This beam joins the front and rear end frames of a crop-spraying drone and carries one foot of its tank. Datum: the beam's centreline at the front frame's face; x runs aft along the beam, z up, in mm.

- End frames: parallel faces 26° off square, 628 apart along x. Each has two tongues, 68 long and 30.1 apart, bonded to the beam with epoxy and crossed by M6 bolts at x 1, 55, 554, 607 (z +20) and 21, 74, 573, 627 (z −20).
- M4 screws, with no access from inside. Outboard (x, z): 176, 5; 192, 13; 421, −11; 437, −4. Inboard: 127, 16; 137, −15. On top: x 347, 393. Below: x 222, 380.
- Power cables run through it, tied at x 490. A lead enters from above at x 308 through a 14 mm bushing.
- Bending: 470 N m.
- Wet with spray. The beam slopes 17.5° down aft, and the rear frame closes its end up to a cable window, whose sill is 14 above the beam's inside floor.
- 20,000 a year.

The beam has to be hollow for the cables, 30 mm wide for the tongues, and stiff in one plane. A stock box section does all three: 30 × 60 mm with 2 mm walls in 6061-T6, mitred 26° at both ends, jig-drilled and powder-coated. It needs no die of its own.

The tongues leave only 0.1 mm of play. Powder on both sides, some 0.07 mm each, would more than fill that, and the epoxy needs bare metal. Both sides are therefore masked for 76 mm along the beam from each mitred edge. Stock box can also come 0.2 mm or more over width; where it does, the masked sides are milled down to 30.0 mm across.

The weakest place is the 14 mm lead hole in the top wall. There the section modulus is about 3,900 mm³, so 470 N m gives 120 MPa, against a yield near 275.

M6 bolts would crush a 2 mm box. The bolt holes are therefore 6.6 mm through both walls and opened to 10.2 mm in the inboard wall, so that a spacer tube slips in round each bolt and takes its clamping force.

The M4 points are 6 mm holes, countersunk to 7 mm for blind rivet nuts, which are set from outside. Two 6 mm holes at x 490 take the cable tie. Spray that gets in by them runs aft and can stand up to 14 mm deep behind the rear frame's sill. The beam as drawn has no drain: it needs a 6 mm hole through the bottom wall at x 634, in the middle of its width, before it is made.

The model, in CadQuery:

```python
"""Left side beam."""

from math import cos, radians, sin, tan
import cadquery as cq

SIDES = (1, -1)
CLEAR = {3: 3.4, 4: 4.5, 5: 5.5, 6: 6.6, 8: 9}  # ISO 273 medium


class End:
    def __init__(self, out, face, height, rise, sweep, fold):
        self.out = out
        self.face = face
        self.height = height
        self.rise = rise
        self.sweep = sweep
        self.fold = fold


FRONT = End(-1, -376, 635, -0.5, 30.5, 112)
REAR = End(1, 222, 452, 2.6, 43, 125)
PIN_Y = 275
PIN_IN = 16
FRAME_LEAN = 8.5  # All four pins lean forward, so that the folded arms pass each other.
BEAM_Y, BEAM_W, BEAM_H, BEAM_WALL, BEAM_SLOPE, BEAM_FRONT_Z = 205, 30, 60, 2, 17.5, FRONT.height
BEAM_BOLTS = [(deep, up) for deep in (10, 58) for up in (-20, 20)]  # From the end frame's face, and from the beam's middle
SPACER_D = 10
RIVET_NUT_D = 6
RIVET_NUT_HEAD = 7
MITRE = BEAM_SLOPE + FRAME_LEAN
BEAM_LONG = ((REAR.face - FRONT.face) * cos(radians(FRAME_LEAN)) + (REAR.height - FRONT.height) * sin(radians(FRAME_LEAN))) / cos(radians(MITRE))
TUBE_OFF = 26
CRADLE_OUT = 109
CRADLE_SCREW_UP = 72
CRADLE_SCREWS = (-9, 9)
CELL_ALONG = 370
CELL_LEAD_ALONG = 308
CELL_SCREWS = (-23, 23)
HOSE_TEE_ALONG = 222
HOSE_CLIP_ALONG = 380
TIE_ALONG = 490
TRAY_X = -250
RAIL_SCREWS = (580, 612)


def spot(place, x=0, y=0, z=0):
    """A point of a frame, seen from outside it."""
    return cq.Vector(*(place * cq.Location((x, y, z))).toTuple()[0])


def way(place, x=0, y=0, z=0):
    """A direction of a frame, seen from outside it."""
    return (spot(place, x, y, z) - spot(place)).normalized()


def end_place(end):
    """An end frame: x across, y up, z away from the tank."""
    lean = cq.Location((end.face, 0, end.height), (0, 1, 0), -FRAME_LEAN)
    return lean * cq.Location(cq.Plane((0, 0, 0), (0, end.out, 0), (end.out, 0, 0)))


def fork_place(end, side=1):
    """A fork in its end frame: the origin in the inner face, level with the pin's middle, y up the pin."""
    return cq.Location((side * PIN_Y, 0, 0), (0, 0, 1), side * end.rise)


def hinge_place(end, side):
    """A hinge in its end frame: x along the spread arm, which folds about +z."""
    sweep_by = radians(end.sweep)
    return fork_place(end, side) * cq.Location(cq.Plane((0, 0, PIN_IN), (side * cos(sweep_by), 0, sin(sweep_by)), (0, side, 0)))


def beam_place(side):
    """A side beam: x along it toward the tail."""
    return cq.Location((FRONT.face, side * BEAM_Y, BEAM_FRONT_Z), (0, 1, 0), BEAM_SLOPE)


def beam_bolts(end):
    return [((end is REAR) * BEAM_LONG - (end.out * deep + up * sin(radians(MITRE))) / cos(radians(MITRE)), up) for deep, up in BEAM_BOLTS]


def cradle_place(end, side):
    """A cradle on the outside of the beam, where the folded arm passes: x outward, y toward its screws."""
    fold = cq.Location((0, 0, 0), (0, 0, 1), end.fold)
    tube = end_place(end) * hinge_place(end, side * end.out) * fold * cq.Location((0, -TUBE_OFF, 0))
    foot, along = side * (BEAM_Y + BEAM_W / 2), way(tube, 1)
    middle = spot(tube)
    seat = middle + along * ((foot + side * CRADLE_OUT - middle.y) / along.y)
    return cq.Location(cq.Plane((seat.x, foot, seat.z), (0, side, 0), way(end_place(end), z=side)))


side = -1

# The tube
bore = (
    cq.Workplane("YZ", origin=(-20, 0, 0))
    .rect(BEAM_W - 2 * BEAM_WALL, BEAM_H - 2 * BEAM_WALL)
    .extrude(BEAM_LONG + 40)
    .edges("|X")
    .fillet(1)
)
tube = (
    cq.Workplane("YZ", origin=(-20, 0, 0))
    .rect(BEAM_W, BEAM_H)
    .extrude(BEAM_LONG + 40)
    .edges("|X")
    .fillet(BEAM_WALL + 1)
    .cut(bore)
)

# Mitred ends
shift = BEAM_H * tan(radians(MITRE))
mitred = (
    cq.Workplane("XZ")
    .polyline([(shift, -BEAM_H), (BEAM_LONG + shift, -BEAM_H), (BEAM_LONG - shift, BEAM_H), (-shift, BEAM_H)])
    .close()
    .extrude(BEAM_W, both=True)
)
beam = tube.intersect(mitred)

# The walls, seen from outside the beam
outer = cq.Workplane("XZ", origin=(0, -BEAM_W / 2, 0))
inner = cq.Workplane("ZX", origin=(0, BEAM_W / 2, 0))
top = cq.Workplane("XY", origin=(0, 0, BEAM_H / 2))
bottom = cq.Workplane("YX", origin=(0, 0, -BEAM_H / 2))

# The rivet nuts: for the cradles, the battery rail, the load cell, and the hose's tee and clip
inward = beam_place(side).inverse
cradle_nuts = [spot(inward * cradle_place(end, side), 0, CRADLE_SCREW_UP, z) for end in (FRONT, REAR) for z in CRADLE_SCREWS]
rail_nuts = [spot(inward, TRAY_X, 0, z) for z in RAIL_SCREWS]
for wall, points in (
    (outer, [(p.x, p.z) for p in cradle_nuts]),
    (inner, [(p.z, p.x) for p in rail_nuts]),
    (top, [(CELL_ALONG + x, 0) for x in CELL_SCREWS]),
    (bottom, [(0, x) for x in (HOSE_TEE_ALONG, HOSE_CLIP_ALONG)]),
):
    beam = beam.copyWorkplane(wall).pushPoints(points).cskHole(RIVET_NUT_D, RIVET_NUT_HEAD, 90, depth=6)

# A spacer goes in through the inner wall, so that its bolt can't crush the beam.
beam = (
    beam.copyWorkplane(inner)
    .pushPoints([(z, x) for end in (FRONT, REAR) for x, z in beam_bolts(end)])
    .cboreHole(CLEAR[6], SPACER_D + 0.2, 7)
)

# The load cell's lead, and a cable tie
beam = beam.copyWorkplane(top).pushPoints([(CELL_LEAD_ALONG, 0)]).hole(14, 8)
beam = beam.copyWorkplane(top).pushPoints([(TIE_ALONG, s * 7) for s in SIDES]).hole(6, 6)

result = beam
```
